We need a carrier for the angle sensor on a passive ankle hinge, which also keeps the hinge's bearing in its seat. Heights count from the frame ear's flat face, on the hinge axis.

The ear is 40 mm across. It has M3 threads 17 mm above and below the axis, and a 3 mm dowel standing 4 mm proud at radius 15.5 mm, forward of the axis and 45 degrees below it. The bearing's fixed flange is 23 mm across and 1.1 mm high. Its inner ring, 15 mm across, turns with the pivot; a 14 mm shim and a 12 mm clip turn above it. The pivot ends at 4.6 mm with a magnet.

The sensor board is 13 × 24 mm, held by two M2 screws 9.5 mm above and below the axis, with its near face at 7.5 mm. A 28 mm round cover fixes with M2.5 screws 16 mm to either side.

Radial hinge loads go into the ear, not here. The sensor must not move when the cover comes off. Quantity: 20 a year, indoors.

The sensor's zero must survive service, so this piece has its own two screws and dowel, metal on metal, and the cover only screws onto it. It is turned from 6061-T6, slotted and tapped on the mill, drilled in a jig and anodised.

A recess of 23.06 mm, 1.1 mm deep, drops over the bearing's flange, which centres the boss. The dowel then only has to fix the angle, so it runs in a radial slot and cannot fight the centring.

The shoulder bears on the fixed ring alone: a 17 mm relief, 0.3 mm deeper than the recess, keeps it off the turning 15 mm ring. The 15 mm bore clears the shim by 0.5 mm all round.

The flange is 40 mm across, like the ear, and 4 mm thick. A 25 mm neck rises to 7.5 mm as the board's seat, and leaves room beside it for the M3 heads.

The part in FreeCAD (millimetres):

```python
"""Inner boss. It clamps the bearing's flange, which centres it; a dowel clocks it, and it stays put with the angle board when the cover comes off.
x points to the rear, y up and z away from the ear."""

import FreeCAD as App
import Part
from FreeCAD import Vector

CLEAR = {2: 2.2, 2.5: 2.9, 3: 3.4, 4: 4.5, 5: 5.5}  # clearance holes
PRESS = 0.02  # the slot is this much wider than the dowel
INNER_EAR_D = 40
DOWEL = (3, 10)
PIVOT_FLANGE = (23, 1.1)
BOSS_FLANGE, BOSS_NECK, BOSS_H, BOSS_BORE, BOSS_TAP = 4, 25, 7.5, 15, 4.4
BOSS_RELIEF = (17, 1.4)  # its shoulder stays clear of the bearing's inner ring: across, and deep from its face
BOSS_SCREW_R, BOSS_PIN, BOSS_SLOT = 17, (15.5, 225), 4.2  # two screws of its own, and a dowel in a radial slot: radius and angle, and the slot's length
COVER_SCREW_R = 16
ANGLE_SCREW_R = 9.5


def section(points):
    """A closed outline; on XZ it is the half section (r, z) of a round piece."""
    corners = [Vector(r, 0, z) for r, z in points]
    return Part.Face(Part.makePolygon(corners + corners[:1]))


BOSS_SCREWS = [(0, -BOSS_SCREW_R), (0, BOSS_SCREW_R)]
COVER_SCREWS = [(-COVER_SCREW_R, 0), (COVER_SCREW_R, 0)]
ANGLE_SCREWS = [(0, -ANGLE_SCREW_R), (0, ANGLE_SCREW_R)]
BOSS_RECESS = PIVOT_FLANGE[0] + 0.06
BOSS_SECTION = [(BOSS_RECESS / 2, 0), (INNER_EAR_D / 2, 0), (INNER_EAR_D / 2, BOSS_FLANGE - 0.5), (INNER_EAR_D / 2 - 0.5, BOSS_FLANGE), (BOSS_NECK / 2, BOSS_FLANGE), (BOSS_NECK / 2, BOSS_H - 0.5),
                (BOSS_NECK / 2 - 0.5, BOSS_H), (BOSS_BORE / 2, BOSS_H), (BOSS_BORE / 2, BOSS_RELIEF[1]), (BOSS_RELIEF[0] / 2, BOSS_RELIEF[1]),
                (BOSS_RELIEF[0] / 2, PIVOT_FLANGE[1]), (BOSS_RECESS / 2, PIVOT_FLANGE[1])]


def boss_slot():
    r = (DOWEL[0] + PRESS) / 2
    x1 = BOSS_PIN[0] - BOSS_SLOT / 2 + r
    x2 = BOSS_PIN[0] + BOSS_SLOT / 2 - r
    outline = Part.Wire([
        Part.LineSegment(Vector(x1, -r, 0), Vector(x2, -r, 0)).toShape(),
        Part.Arc(Vector(x2, -r, 0), Vector(x2 + r, 0, 0), Vector(x2, r, 0)).toShape(),
        Part.LineSegment(Vector(x2, r, 0), Vector(x1, r, 0)).toShape(),
        Part.Arc(Vector(x1, r, 0), Vector(x1 - r, 0, 0), Vector(x1, -r, 0)).toShape(),
    ])
    return Part.Face(outline).rotated(Vector(0, 0, 0), Vector(0, 0, 1), BOSS_PIN[1])


def holes(places, radius, depth=BOSS_H + 1):
    """Holes down from the top face, right through unless a depth is given."""
    return [Part.makeCylinder(radius, depth, Vector(x, y, BOSS_H), Vector(0, 0, -1)) for x, y in places]


boss = section(BOSS_SECTION).revolve(Vector(0, 0, 0), Vector(0, 0, 1), 360)
boss = boss.cut(boss_slot().extrude(Vector(0, 0, BOSS_FLANGE)))
for hole in (holes(BOSS_SCREWS, CLEAR[3] / 2)
             + holes(COVER_SCREWS, 2.5 / 2)
             + holes(ANGLE_SCREWS, 2 / 2, BOSS_TAP)
             + holes(ANGLE_SCREWS, 1.6 / 2, BOSS_TAP + 0.8)):
    boss = boss.cut(hole)

result = boss
Part.show(result)
```
